A gripper's two side plates hang from the hollow adapter of a lifting tool by this part. From the tool's axis and the underside of the adapter's floor, a 114.3 mm square steel plate 6.35 mm thick that may be cut open and is reachable from above before the adapter is closed, the side plates have 11 mm holes 32 mm to each side and 19.1 mm down; they must lie flat against this part with 50.8 mm between them. About 100 kg hangs on it, and a 400 N push along the plates can act 268 mm down; one goes into each of 60 tools a year.

The 50.8 mm between the plates is a stock size of square bar, so the bar's own faces can locate them without milling. I saw 90 mm of S355 and drill two 11 mm cross holes, 64 mm apart, each with 13 mm of bar beyond its centre.

A weld under the floor would leave a fillet where the plates must lie flat. The bar therefore passes through the floor, stands 6.35 mm above it and is welded on the inside. That leaves 38.1 mm below, and the holes sit in the middle of it.

The push turns the gripper about the bolts: 400 N x 249 mm / 64 mm gives about 1.6 kN on each, and the weight adds 0.5 kN. M10 bolts in double shear carry that easily.

The part in CadQuery (millimetres):

```python
"""Tool shank. The origin is the bar's centre, on the tool's axis; z runs along the bar and y points up, with the underside of the adapter's floor at y = 12.7.

SHANK_TOP, SHANK_BOLT_Z and SHANK_Z are heights from the adapter's top face."""

import cadquery as cq

T6 = 6.35
T10 = 9.53
CLEAR = {4: 4.5, 5: 5.5, 6: 6.6, 8: 9, 10: 11, 12: 13.5, 16: 17.5}  # clearance holes
ADAPTER_H = 150
SHANK_W, SHANK_L, SHANK_BOLT_X = 50.8, 90, (-32, 32)  # square bar
SHANK_TOP, SHANK_BOLT_Z = -T10 - ADAPTER_H + T6, -185  # it stands through the adapter's bottom and is welded on the inside, so the plates lie flat on it

SHANK_Z = SHANK_TOP - SHANK_W / 2

shank = (
    cq.Workplane("XY")
    .box(SHANK_W, SHANK_W, SHANK_L)
    .copyWorkplane(cq.Workplane("YZ"))
    .pushPoints([(SHANK_BOLT_Z - SHANK_Z, x) for x in SHANK_BOLT_X])
    .circle(CLEAR[10] / 2)
    .extrude(SHANK_W, both=True, combine="cut")
)

result = shank
```
